We need the link between a roll reducer and the forearm of a painting robot. All heights run along the roll axis from the reducer's output face, z = 0, toward the forearm.

The output is 85 mm across, with eight M4 threads on a 68 mm circle, the first at 22.5 degrees, and a 4 mm dowel hole on that circle at 180 degrees. The reducer's case is 110 mm across and stands on the elbow's face at z = -20; the heads of its screws reach z = -4. Overspray must be kept off that joint.

The forearm's flange lies at z = 12: 132 mm across, with a 92 mm register 5 mm deep, holes for eight M5 on 118 mm, the first at 0 degrees, and a 4 mm dowel at 22.5 degrees. A 27 mm cable guide passes through the middle, with a collar 42 mm across and 2 mm thick resting on the output.

Tilt reaches 250 N m in work, and 344 N m when the brakes alone stop the arm; torque reaches 137 N m. A 4 mm gauge pin at -90 degrees, z = -10, sets zero. 200 a year.

Every interface is round and on one axis, so the hub is turned from a slice of 6061-T6 bar and then drilled on a mill. That keeps both registers true to each other, and aluminium spares the arm weight.

At the rear a recess 3 mm deep centres on the 85 mm output. In front a 92 mm spigot, 4 mm high, enters the forearm. M4 screws pass through 16 mm of solid metal from the spigot's face, where they are reached before the forearm goes on.

The rim runs back as a skirt to z = -18. It covers the reducer with 1 mm round it, and leaves 2 mm to the elbow's face.

The M5 threads are 10 mm deep, and their drilled holes end 2.6 mm short of the skirt's hollow. Both dowels are pressed into the hub, so no press force goes through the reducer's bearing. A shallow pocket traps the guide's collar. The outside is painted.

The model, in build123d:

```python
"""Forearm hub, in the arm's heights: the reducer's output face, z = 0 in the brief, is at z = 116 here."""

import math
from typing import NamedTuple
from build123d import *

PLAY = 0.04  # off the diameter of a pilot
PIN_GRIP = 0.03
PIN_PLAY, PIN_L = 0.03, {3: 10, 4: 12, 6: 20, 8: 20}  # on the hole that a clocking pin slides into, and the pin's length
GAUGE_D, GAUGE_DEEP = 4, 6  # at the zero of axes 2 to 6 a two-pin gauge goes into a reamed hole on each side of the joint


class Reducer(NamedTuple):
    """Along its axis from the seat of its flange: the pilot lies behind, the output in front."""
    od: float; flange: float; pilot: float; behind: float; out_d: float; out: float; bore: float
    pcd: float; count: int; bolt: int; out_pcd: float; out_count: int; out_bolt: int; pin: int


REDUCER_4 = Reducer(110, 12, 90, 26, 85, 20, 38, 101, 8, 4, 68, 8, 4, 4)  # hollow strain wave, size 25
REDUCER_5 = Reducer(79, 8, 60, 10, 56, 26, 14, 71, 6, 4, 30, 6, 4, 3)  # strain wave, size 17, with input shaft
REDUCER_6 = Reducer(79, 8, 60, 10, 58, 26, 8, 71, 6, 4, 50, 8, 4, 4)  # strain wave, size 17
STRAIN_WAVE = (REDUCER_4, REDUCER_5, REDUCER_6)
HEAD_FRONT = 96
HUB_D, HUB_FROM, HUB_FACE, HUB_SPIGOT, ROOT_PCD = 132, 98, 128, 92, 118
GUIDE_D = 27
GUIDE_COLLAR = 42
PITCH = {3: 0.5, 4: 0.7, 5: 0.8, 6: 1, 8: 1.25, 10: 1.5, 12: 1.75, 16: 2, 20: 1.5, 32: 1.5}
UP = (Align.CENTER, Align.CENTER, Align.MIN)
CUT = Mode.SUBTRACT


def across_z(z, x=0, y=0):
    return Plane((x, y, z), (1, 0, 0), (0, 0, 1))


def polar(r, angle):
    return r * math.cos(math.radians(angle)), r * math.sin(math.radians(angle))


def bolt_circle(pcd, count, start=0):
    return [polar(pcd / 2, start + 360 * k / count) for k in range(count)]


def outline(points):
    """The face inside a polygon; a third number rounds that corner."""
    face = Face(Wire.make_polygon([(*p[:2], 0) for p in points]))
    for p in points:
        if len(p) > 2:
            face = face.fillet_2d(p[2], [face.vertices().sort_by_distance((*p[:2], 0))[0]])
    return face


def turn(profile, plane=Plane.XY, mode=Mode.ADD):
    """Revolves a profile of (radius, height) about the plane's normal."""
    side = Plane(plane.origin, plane.x_dir, -plane.y_dir)
    revolve(side * outline(profile), Axis(plane.origin, plane.z_dir), mode=mode)


class Holes(NamedTuple):
    """A pattern of holes. Their mouths lie on face and look along side; kind: drill, tap, tap through, ream or ream through; sink: a countersink's diameter."""
    face: Plane; side: int; spots: list; d: float; depth: float; kind: str = "drill"; head: tuple = (); sink: float = 0

    def places(self, lift=0):
        flip = Rot(180 * (self.side < 0), 0, 0)
        return [self.face.location * Pos(u, v, self.side * lift) * flip for u, v in self.spots]

    def threads(self):
        return [{"male": False, "d": self.d, "pitch": PITCH[self.d], "from": list(a.position), "to": list(b.position)}
                for a, b in zip(self.places(), self.places(-self.depth))]

    def cut(self):
        steps = [(self.d, self.depth), *([self.head] if self.head else [])]
        if self.kind == "tap":
            steps.append((self.d - PITCH[self.d], self.depth + 3 * PITCH[self.d]))
        if self.sink:
            with Locations(*self.places(-self.sink / 2)):
                Cone(0, self.sink / 2, self.sink / 2, align=UP, mode=CUT)
        for d, depth in steps:
            with Locations(*self.places(-depth)):
                Cylinder(d / 2, depth, align=UP, mode=CUT)


def machine(*features):
    for feature in features:
        feature.cut()


def output_spots(r):
    return bolt_circle(r.out_pcd, r.out_count, 180 / r.out_count)


def pin_spots(r):
    return [(-r.out_pcd / 2, 0)]


def pin_fits(r):
    """The holes for a clocking pin, in the link and in the reducer. No anvil reaches behind a strain-wave unit's output, so there the link holds the pin."""
    return (r.pin - PIN_GRIP, r.pin + PIN_PLAY) if r in STRAIN_WAVE else (r.pin + PIN_PLAY, r.pin - PIN_GRIP)


def pin_hole(face, side, r, depth):
    """Takes the pin that clocks a link on its reducer."""
    return Holes(face, side, pin_spots(r), pin_fits(r)[0], depth, "ream through")


def radial(plane, r, angle):
    """The face that touches a barrel whose axis is the plane's normal."""
    return Plane(plane.from_local_coords((*polar(r, angle), 0)), plane.z_dir, plane.from_local_coords((*polar(1, angle), 0)) - plane.origin)


def gauge_hole(plane, r, angle):
    return Holes(radial(plane, r, angle), 1, [(0, 0)], GAUGE_D, GAUGE_DEEP, "ream")


ROOT_SPOTS = bolt_circle(ROOT_PCD, 8)
FLANGE_PIN = 4
ROOT_PIN_AT = [polar(ROOT_PCD / 2, 22.5)]


def turned(profile, *features):
    with BuildPart() as p:
        turn(profile)
        machine(*features)
    return p.part


OUTPUT_4 = HEAD_FRONT + REDUCER_4.out
SPIGOT_R, SKIRT_R = (HUB_SPIGOT - PLAY) / 2, REDUCER_4.od / 2 + 1
FOREARM_HUB = [(SKIRT_R, HUB_FROM), (HUB_D / 2 - 2, HUB_FROM), (HUB_D / 2, HUB_FROM + 2), (HUB_D / 2, HUB_FACE), (SPIGOT_R, HUB_FACE), (SPIGOT_R, HUB_FACE + 3.4),
               (SPIGOT_R - 0.6, HUB_FACE + 4), (GUIDE_D / 2 + 0.6, HUB_FACE + 4), (GUIDE_D / 2, HUB_FACE + 3.4), (GUIDE_D / 2, OUTPUT_4 + 2.7), (GUIDE_D / 2 + 0.6, OUTPUT_4 + 2.1),
               (GUIDE_COLLAR / 2 + 0.5, OUTPUT_4 + 2.1), (GUIDE_COLLAR / 2 + 0.5, OUTPUT_4), (REDUCER_4.out_d / 2, OUTPUT_4),
               (REDUCER_4.out_d / 2, OUTPUT_4 - 2.4), (REDUCER_4.out_d / 2 + 0.6, OUTPUT_4 - 3), (SKIRT_R, OUTPUT_4 - 3)]
HUB_HOLES = Holes(across_z(HUB_FACE + 4), 1, output_spots(REDUCER_4), 4.5, HUB_FACE + 4 - OUTPUT_4)
HUB_TAPS = Holes(across_z(HUB_FACE), 1, ROOT_SPOTS, 5, 10, "tap")
HUB_PINS = [pin_hole(HUB_HOLES.face, 1, REDUCER_4, HUB_HOLES.depth), Holes(HUB_TAPS.face, 1, ROOT_PIN_AT, FLANGE_PIN - PIN_GRIP, PIN_L[FLANGE_PIN] / 2, "ream")]
HUB_GAUGE = gauge_hole(across_z(HUB_FROM + 8), HUB_D / 2, -90)

result = turned(FOREARM_HUB, HUB_HOLES, HUB_TAPS, *HUB_PINS, HUB_GAUGE)
```
